- Front cover of a robot's chest; it closes the gap behind a leaning touchscreen.
- Datum: spine axis and floor.
- Brackets: 3.9 mm holes at x ±100, z 752 and 1,027, front faces 100 mm forward. Only their back is reachable.
- Skin (half width, forward depth): 175, 130 at z 695; 186, 137 at 840; 180, 132 at 990; 158, 99 at 1,110.
- Below: a waist cover, edge at z 693, dipping to 617 within x ±74. A 10 mm trim lies over the joint.
- Above: a collar, edge at z 1,143, falling 30 mm over the first 97 mm forward.
- Behind: the back cover starts 1 mm behind the axis; side panels hide that seam. Its own ribs, at z 745 and 1,075 on each side, reach 8 mm past the axis into this cover.
- Sides: open 90 x 290 mm round the axis at z 910, for speakers; this cover has the front half, the back cover the other.
- Screen: back face 20 mm behind the glass, whose centre is 197 mm forward at z 977 and whose top leans back 28 degrees. Its brackets need a 128 mm square opening at z 967.
- 30 N from a hand; 1,000 a year.

At this volume a double-curved cover with screw bosses is a job for moulded ABS. The wall is 3 mm.

The screen's top leans back toward a nearly upright chest and its lower edge stands out, which would leave an open wedge behind it. A hollow pod, 144 mm wide, grows out of the skin to 1 mm behind the screen and has the square opening in its face. The screen hangs on its own brackets, so pushes on it don't reach the cover.

Screws can only come from behind. Four 7 mm bosses with 2.8 mm pilot holes end on the brackets' faces and take 3.5 mm tapping screws, so nothing shows in front.

Two ribs on each side reach 8 mm past the axis, inside the back cover, and stop its skin from sinking in below this one. The back cover's ribs do the same for this skin, and together they keep the two flush along the seam. A 1.5 mm recess along the lower edge seats the trim. The sides lean in by about 1 degree, so that the shell draws forward off its core.

The model, in FreeCAD:

```python
"""Chest front."""

import math

import FreeCAD as App
import Part
from FreeCAD import Vector

SIDES = (-1, 1)
FORE = Vector(0, -1, 0)
WAIST_ROWS = ((330, 166, 129, 129, 2.5), (362, 157, 121, 121, 2.5), (395, 151, 115, 115, 2.5), (440, 147, 112, 112, 2.5), (500, 150, 114, 114, 2.5), (565, 157, 119, 119, 2.6),
              (630, 166, 125, 125, 2.6), (695, 175, 130, 130, 2.7), (740, 181, 133, 133, 2.8))
CHEST_ROWS = ((565, 157, 119, 119, 2.6), (630, 166, 125, 125, 2.6), (695, 175, 130, 130, 2.7), (765, 183, 134, 134, 2.9), (840, 186, 137, 137, 3), (920, 184, 137, 137, 3), (990, 180, 132, 135, 2.9),
              (1045, 175, 123, 131, 2.7), (1085, 168, 111, 127, 2.4), (1110, 158, 99, 124, 2.2), (1127, 143, 82, 122, 2.1), (1143, 121, 62, 120, 2.1), (1153, 105, 49, 118, 2.1))
TORSO_LEAN = 0.02  # draft of the torso halves at their seam
WALL = 3
REBATE = 1.5
SEAM = 0.4
BOSS_D = 7
PILOT_D = 2.8
DRAFT = 0.7
TRIM_Z = 693
TRIM_DIP = 617
TRIM_HALF = 74
TRIM_W = 10
SHOULDER_Z = 1143
SHOULDER_DIP = (97, 30)
CHEST_GAP = 2  # side panels and shoulder stripes cover the seam between the chest's halves
CHEST_RIBS = [(169, 715), (157, 1095)]  # inner edge and height
SCREEN_AT = (0, -197, 977)
SCREEN_LEAN = 28
SCREEN_T = 20
XZ = App.Placement(Vector(0, 0, 0), App.Rotation(Vector(1, 0, 0), 90))  # faces forward
YZ = App.Placement(Vector(0, 0, 0), App.Rotation(Vector(1, 1, 1), 120))  # faces right
SCREEN = App.Placement(Vector(*SCREEN_AT), App.Rotation(Vector(1, 0, 0), 90 - SCREEN_LEAN))
POD_HALF, POD_TOP, POD_TIP = 54, 1112, -215
CHEST_Z, CHEST_X, CHEST_REACH = (745, 1020), 100, 100
BRACKET_STEP = 7
CROSS_Z = (848, 972)
CROSS_MID = sum(CROSS_Z) / 2
FAR = 300


def block(x0, x1, y0, y1, z0, z1):
    return Part.makeBox(x1 - x0, y1 - y0, z1 - z0, Vector(x0, y0, z0))


def rod(d, start, way, length, draft):
    """A round rod from start along way; it widens by draft degrees a side."""
    return Part.makeCone(d / 2, d / 2 + length * math.tan(math.radians(draft)), length, start, way)


def rounded(*points, grow=0):
    """The outline through corners (x, y) or (x, y, radius); counterclockwise ones can grow."""
    ends = []
    for before, here, after in zip(points[-1:] + points, points, points[1:] + points[:1]):
        corner = Vector(here[0], here[1], 0)
        back = (Vector(before[0], before[1], 0) - corner).normalize()
        on = (Vector(after[0], after[1], 0) - corner).normalize()
        middle = (back + on).normalize()
        half = back.getAngle(on) / 2
        turn = 1 if on.cross(back).z > 0 else -1
        corner = corner - middle * (turn * grow / math.sin(half))
        radius = here[2] + turn * grow if len(here) > 2 else 0
        reach = radius / math.tan(half)
        ends.append((corner + back * reach, corner + middle * (radius / math.sin(half) - radius), corner + on * reach))
    edges = []
    for last, (first, middle, end) in zip(ends[-1:] + ends, ends):
        edges.append(Part.LineSegment(last[2], first).toShape())
        if (end - first).Length > 1e-6:
            edges.append(Part.Arc(first, middle, end).toShape())
    return Part.Wire(edges)


def symmetric(*half, grow=0):
    """The outline whose right half has these corners."""
    return rounded(*half, *[(-p[0], *p[1:]) for p in reversed(half)], grow=grow)


def oblong(width, height, radius, x=0, y=0):
    return rounded(*[(x + sx * width / 2, y + sy * height / 2, radius) for sx, sy in ((1, -1), (1, 1), (-1, 1), (-1, -1))])


def prism(outline, plane=XZ, start=0, end=FAR):
    """The outline laid on the plane and drawn along its normal; by default from the middle of the robot forward."""
    solid = Part.Face(outline).translated(Vector(0, 0, start)).extrude(Vector(0, 0, end - start))
    return solid.transformed(plane.toMatrix())


def tapered(outline, y0, y1, grow0, grow1):
    """An outline (x, z) that grows on its way from y0 to y1."""
    wires = [outline(grow).translated(Vector(0, 0, -y)).transformed(XZ.toMatrix()) for y, grow in ((y0, grow0), (y1, grow1))]
    return Part.makeLoft(wires, True, True)


def across(outline):
    """A side outline (y, z) drawn through the robot's width."""
    return prism(outline, YZ, -FAR, FAR)


def upright(points, y):
    return [Vector(x, y, z) for x, z in points]


def spline(points, first, last):
    """The cubic through points at parameters 0, 1, 2..., with these derivatives at its ends."""
    n = len(points) - 1
    ways = [first] + [(points[i + 1] - points[i - 1]) * 0.5 for i in range(1, n)] + [last]
    for _ in range(40):  # settles the derivatives that keep the curvature continuous
        for i in range(1, n):
            ways[i] = ((points[i + 1] - points[i - 1]) * 3 - ways[i - 1] - ways[i + 1]) * 0.25
    poles = [points[0], points[0] + first * (1 / 3)]
    poles += [(points[i] + ways[i] * (1 / 3)) * 2 - (points[i + 1] - ways[i + 1] * (1 / 3)) for i in range(1, n)]
    poles += [points[n] - last * (1 / 3), points[n]]
    curve = Part.BSplineCurve()
    curve.buildFromPolesMultsKnots(poles, [4] + [1] * (n - 1) + [4], [float(k) for k in range(n + 1)], False, 3)
    return curve.toShape()


def bow(half, depth, full, z=0.0, lean=0.0, spans=16):
    """Half of a superellipse, from +x to -x through y = depth."""
    turns = [k * math.pi / 400 for k in range(401)]
    rise = [abs(math.sin(t)) ** (2 / full) if 0 < k < 400 else 0 for k, t in enumerate(turns)]
    slant = lean * abs(depth)
    fine = [Vector((half - slant * r) * math.copysign(abs(math.cos(t)) ** (2 / full), math.cos(t)), depth * r, z) for t, r in zip(turns, rise)]
    run = [0]
    for a, b in zip(fine, fine[1:]):
        run.append(run[-1] + (b - a).Length)
    points, i = [fine[0]], 0
    for k in range(1, spans):
        s = run[-1] * k / spans
        while run[i + 1] <= s:
            i += 1
        points.append(fine[i] + (fine[i + 1] - fine[i]) * ((s - run[i]) / (run[i + 1] - run[i])))
    points.append(fine[-1])
    first, last = (Vector(-slant, way * depth, 0).normalize() * (run[-1] / spans) for way in (1, -1))
    return spline(points, first, last)


def hull(rows, inset=0.0, lean=0.0):
    """The smooth body through the rows, or the one that lies inset under its surface."""
    sections = []
    for k, row in enumerate(rows):
        low, high = rows[max(k - 1, 0)], rows[min(k + 1, len(rows) - 1)]
        slopes = [(high[i] - low[i]) / (high[0] - low[0]) for i in (1, 2, 3)]
        shift = inset * slopes[0] / math.hypot(1, slopes[0])
        half, front, back = (size + slope * shift - inset * math.hypot(1, slope) for size, slope in zip(row[1:4], slopes))
        sections.append(Part.Wire([bow(half, depth, row[4], row[0] + shift, lean) for depth in (-front, back)]))
    return Part.makeLoft(sections, True, False, False, 8)


def waist(inset=0.0):
    return hull(WAIST_ROWS, inset, TORSO_LEAN)


def chest(inset=0.0):
    return hull(CHEST_ROWS, inset, TORSO_LEAN)


def rebate(body, region, inset=0.0):
    return region.cut(body(inset + REBATE))


def boss(foot, way, body, outside=BOSS_D, bore=PILOT_D, length=60):
    """A cored screw boss from its free end at foot to the wall."""
    return rod(outside, foot, way, length, DRAFT).cut(rod(bore, foot, way, length, -DRAFT)).common(body)


def bib(grow=0):
    """All above the middle of the black trim."""
    return symmetric((TRIM_HALF - 4, TRIM_DIP, 26), (TRIM_HALF + 4, TRIM_Z, 17), (250, TRIM_Z), (250, 1250), grow=grow)


def trim_way(grow=0):
    """The trim's band; it narrows toward the sides by its draft."""
    outer = tapered(lambda k: bib(TRIM_W / 2 + k), 0, -135, grow - 1.3, grow + 0.15)
    inner = tapered(lambda k: bib(-TRIM_W / 2 - k), 0, -135, grow - 1.3, grow + 0.15)
    return outer.cut(inner).common(block(-200, 200, -FAR, FAR, 0, TRIM_Z + 20))


def bracket_holes(x, heights, step):
    return [(s * x, z + step) for z in heights for s in SIDES]


CHEST_BOSSES = upright(bracket_holes(CHEST_X, CHEST_Z, BRACKET_STEP), -CHEST_REACH)


def above_neckline(z, dip):
    """All above an edge that is level at the back and dips toward the front."""
    reach, drop = dip
    points = [Vector(-1.3 * reach * k / 6, z - drop * (1.3 * k / 6) ** 1.5, 0) for k in range(7)]
    curve = Part.BSplineCurve()
    curve.interpolate(Points=points, InitialTangent=Vector(-1, 0, 0), FinalTangent=Vector(-reach, -1.7 * drop, 0))
    end = points[-1]
    rest = Part.makePolygon([end, Vector(end.x, z + 100, 0), Vector(FAR, z + 100, 0), Vector(FAR, z, 0), Vector(0, z, 0)])
    return across(Part.Wire([curve.toShape(), *rest.Edges]))


def screen_pod(inset):
    """The wedge on the chest behind the screen."""
    wedge = tapered(lambda k: symmetric((72, 890, 10), (72, 1040, 20), (POD_HALF, 1066, 20), (POD_HALF, POD_TOP, 8), grow=k),
                    -70, POD_TIP + inset, -inset, -inset - 2.6)
    return wedge.cut(prism(oblong(500, 500, 1), SCREEN, -SCREEN_T - 1 - inset, 100))


def speaker_way():
    return across(oblong(90, 290, 44, y=CROSS_MID))


def chest_ribs():
    """They stiffen the half's edge, and reach across the seam inside the other half, which keeps the two flush."""
    own, ribs = block(-FAR, FAR, -FAR, -CHEST_GAP / 2, 0, SHOULDER_Z), []
    rooted, free = chest(WALL - 0.8), chest(WALL + 0.2)
    for x, z in CHEST_RIBS:
        for side in SIDES:
            blade = tapered(lambda k: rounded(*[(side * u, z + v) for u, v in ((x - k, -0.6 - k), (220, -0.6 - k), (220, 0.6 + k), (x - k, 0.6 + k))]), 8, -70, 0, 0.7)
            ribs += [blade.common(own).common(rooted), blade.common(free)]
    return ribs


part = chest().common(prism(bib(-SEAM / 2), start=CHEST_GAP / 2))
part = part.cut(above_neckline(SHOULDER_Z, SHOULDER_DIP))
part = part.fuse(screen_pod(0))
part = part.cut(chest(WALL))
part = part.cut(screen_pod(WALL))
part = part.cut(speaker_way()).cut(prism(oblong(128, 128, 3, y=967)))
part = part.cut(rebate(waist, trim_way(0.2)))
boss_body = chest(WALL - 0.8)
part = part.fuse([boss(foot, FORE, boss_body) for foot in CHEST_BOSSES])
part = part.fuse(chest_ribs())

result = part.removeSplitter()
Part.show(result)
```
